Design the piece that joins a robot's upper arm tube to its shoulder drive, 30 a year, for outdoor use. From the shoulder axis on the drive's output face, with x along the arm and z outward, the drive offers a 70 mm pilot 3 high, eight M8 threads on 130 with the first on the x axis, a 6 mm dowel at 67.5° on the same circle, and an 11 mm lead from its centre that must go on into the tube. The tube is 60 outside and 48 inside, its axis lies at z = 43 and it begins at x = 85; a cover needs M4 threads at z = 81, at x = 95 and 152, y = ±28, and the joint carries 784 Nm lastingly and 1,147 Nm at peak.

A flat flange and a socket at right angles to it have to act as one piece, so I mill both from one block of 7075.

The flange is 24 thick, with the eight M8 heads sunk to leave 9 mm under them. At about 16 kN each and a friction of 0.15 they hold 8 x 16 x 0.15 x 65 = 1,250 Nm by clamping alone, above the peak.

The socket is 76 wide and 81 high outside, and takes 80 mm of tube in a 60.2 bore. The tube is bonded there, and an 8 mm pin through a reamed hole at x = 125 backs the bond. The socket starts at x = 75, which just clears the head of the screw on the x axis. A 24 mm hole in its end wall leads the cable from the drive's centre into the tube.

The model, in CadQuery:

```python
"""Arm root."""

import math
import cadquery as cq

JOINT_PILOT = 3
HEAVY = dict(ring_m=6, out_pcd=130, out_m=8, pilot=70, tube=18)
OUTPUT_DOWEL_AT = 67.5
ARM_TUBE = 60
ARM_TUBE_Z = 43
ARM_TUBE_FROM = 85
SOCKET = 76
SOCKET_DEPTH = 80
SOCKET_TOP, ROOT_PLATE = ARM_TUBE_Z + SOCKET / 2, 24
SHOULDER_COVER_SCREWS = [(x, y) for x in (95, 152) for y in (-28, 28)]
PITCH = {3: 0.5, 4: 0.7, 5: 0.8, 6: 1, 8: 1.25, 10: 1.5, 12: 1.75}
CLEAR = {3: 3.4, 4: 4.5, 5: 5.5, 6: 6.6, 8: 9}
HEAD_ROOM = {3: 6.5, 4: 8, 5: 9.5, 6: 11, 8: 14.5}


def polar(r, angle, at=(0, 0)):
    return (at[0] + r * math.cos(math.radians(angle)), at[1] + r * math.sin(math.radians(angle)))


def tapped(m, mouth, end):
    """Cutter for a blind thread from mouth down to end; the tap drill goes three pitches further."""
    core = round(m - PITCH[m], 1)
    floor = end - 3 * PITCH[m]
    return (
        cq.Workplane("XZ")
        .polyline([(0, mouth), (m / 2, mouth), (m / 2, end), (core / 2, end), (core / 2, floor), (0, floor - 0.182 * core)])
        .close()
        .revolve(360, (0, 0), (0, 1))
    )


ARM_PIN = (ARM_TUBE_FROM + SOCKET_DEPTH / 2, 0)
SOCKET_HALF = SOCKET / 2

mouth = ARM_TUBE_FROM + SOCKET_DEPTH
back = ARM_TUBE_FROM - 10

# The root plate: the outline that a band takes round the flange and the socket's two outer corners
flange_r, corner_r = 75, 6
right = (mouth - corner_r, corner_r - SOCKET_HALF)
left = (mouth - corner_r, SOCKET_HALF - corner_r)
touch = math.degrees(math.atan2(left[1], left[0]) + math.acos((flange_r - corner_r) / math.hypot(*left)))
plate = (
    cq.Workplane("XY")
    .moveTo(*polar(flange_r, -touch))
    .lineTo(*polar(corner_r, -touch, right))
    .threePointArc(polar(corner_r, -touch / 2, right), polar(corner_r, 0, right))
    .lineTo(*polar(corner_r, 0, left))
    .threePointArc(polar(corner_r, touch / 2, left), polar(corner_r, touch, left))
    .lineTo(*polar(flange_r, touch))
    .threePointArc((-flange_r, 0), polar(flange_r, -touch))
    .close()
    .extrude(ROOT_PLATE)
)

# The block that takes an end of the upper arm's tube, bonded and cross-pinned
block = (
    cq.Workplane("XY", origin=((back + mouth) / 2, 0, 0))
    .rect(mouth - back, SOCKET)
    .extrude(SOCKET_TOP)
    .edges("|Z")
    .fillet(corner_r)
)
tube_seat = cq.Workplane("YZ", origin=(mouth, 0, ARM_TUBE_Z)).circle((ARM_TUBE + 0.2) / 2).extrude(-SOCKET_DEPTH)
cable_way = cq.Workplane("YZ", origin=(mouth, 0, ARM_TUBE_Z)).circle(24 / 2).extrude(back - mouth)
part = (
    plate.union(block)
    .cut(tube_seat)
    .cut(cable_way)
    .faces(">X")
    .edges("%CIRCLE")
    .chamfer(0.5)
    .copyWorkplane(cq.Workplane("XY", origin=(0, 0, SOCKET_TOP)))
    .pushPoints([ARM_PIN])
    .hole(7.98)
)

# What lies on a joint's output: pilot recess, cable hole, dowel hole and eight screw holes
head_seat = 9
pilot = cq.Workplane("XY").circle(HEAVY["pilot"] / 2).extrude(JOINT_PILOT + 0.5)
part = (
    part.cut(pilot)
    .edges(cq.selectors.NearestToPointSelector((0, 0, 0)))
    .chamfer(0.5)
    .copyWorkplane(cq.Workplane("XY", origin=(0, 0, ROOT_PLATE)))
    .pushPoints([(0, 0)])
    .hole(HEAVY["tube"] + 2)
    .pushPoints([polar(HEAVY["out_pcd"] / 2, OUTPUT_DOWEL_AT)])
    .hole(HEAVY["ring_m"] + 0.1)
    .pushPoints([polar(HEAVY["out_pcd"] / 2, k * 45) for k in range(8)])
    .cboreHole(CLEAR[HEAVY["out_m"]], HEAD_ROOM[HEAVY["out_m"]], ROOT_PLATE - head_seat)
)

thread = tapped(4, SOCKET_TOP, SOCKET_TOP - 8)
for x, y in SHOULDER_COVER_SCREWS:
    part = part.cut(thread.translate((x, y, 0)))

result = part
```
